The part is a pull rod for a saw's blade clamp. It hangs from the clamp's stem, inside a hollow shaft, and a compression spring round it pushes it down.

Datum: the stem's lower end, tapped M3 x 0.5, 6 mm deep. The spring's lower end must sit 32.3 mm below. The spring is 7.3 mm outside and 4.7 mm inside, and pushes with up to 110 N. Near the top, the rod passes a 4.3 mm hole in the shaft.

To open the clamp, a lifter pushes up under the rod. The lifter has a T-shaped cross slot, 12 mm wide and 4.1 mm high, with an 8 mm mouth upward. On closing, the slot drops 3.8 mm and the rod 2.5 to 3.1 mm. They must then not touch, as the rod rocks 200 times a second, yet the slot's lips must catch the rod if the blade is levered. It must come apart for service. 1,500 a year, in grease.

One headed rod does all three jobs: it seats the spring, takes the lifter's push, and catches on its lips.

The head is 11 mm across, so it slides in the 12 mm slot and reaches 1.5 mm under each lip of the 8 mm mouth. It is 2.5 mm thick. In a 4.1 mm slot that leaves 1.6 mm, and at both ends of the blade range it clears floor and lips by at least 0.3 mm.

The shank is 4 mm, inside the 4.3 mm hole and the spring. Its shoulder, 32.3 mm above the spring seat, stops against the stem. A 2.3 mm relief lets the M3 thread screw home. That is the thinnest section: 110 N / 4.15 mm² = 27 MPa. Unhardened 303 stainless, turned from bar and passivated, is enough for the spring; the catch under a levered blade is to be tested.

Two flats, 9 mm apart, are milled on the lower half of the head only, so the spring seat stays round. They take a spanner for service. The thread is locked with a removable compound that bears steam, as the rocking could otherwise unscrew it and free the blade.

The model, in CadQuery:

```python
"""Retainer. Its spring seat is at z = 0, with z upward; the datum, the stem's lower end, is at z = 32.3.

BLADE_Z, CLAMP_Z and RETAINER_Z are heights in the saw, with the clamp open.
"""

import cadquery as cq

EDGE = 0.3
BLADE_Z = 17
COLLET_GAP = 4
STEM_L = 9
ROD_D = 4
ROD_THREAD = 3
CLAMP_Z = BLADE_Z + COLLET_GAP
RETAINER_Z, RETAINER_D, RETAINER_T, RETAINER_FLATS = -20.3, 11, 2.5, 9  # a headed rod, screwed into the clamp's stem
ROD_L = CLAMP_Z - STEM_L - RETAINER_Z
RETAINER_OUT = [(RETAINER_D - 0.6, -RETAINER_T), (RETAINER_D, EDGE - RETAINER_T), (RETAINER_D, 0), (ROD_D, 0), (ROD_D, ROD_L),
                (ROD_THREAD, ROD_L), (ROD_THREAD, ROD_L + 4.6), (ROD_THREAD - 0.7, ROD_L + 5)]
ROD_RELIEF = (2.3, ROD_L, ROD_L + 1)

blank = (
    cq.Workplane("XZ")
    .polyline([(0, RETAINER_OUT[0][1]), *[(d / 2, z) for d, z in RETAINER_OUT], (0, RETAINER_OUT[-1][1])])
    .close()
    .revolve(360, (0, 0), (0, 1))
)

root, start, end = ROD_RELIEF
relief = cq.Workplane("XY", origin=(0, 0, start)).circle(ROD_D / 2).circle(root / 2).extrude(end - start)

flats = (
    cq.Workplane("XY", origin=(0, 0, -RETAINER_T))
    .pushPoints([(0, side * (RETAINER_FLATS / 2 + 1)) for side in (1, -1)])
    .rect(RETAINER_D, 2)
    .extrude(RETAINER_T / 2)
)

retainer = blank.cut(relief).cut(flats)

result = retainer
```
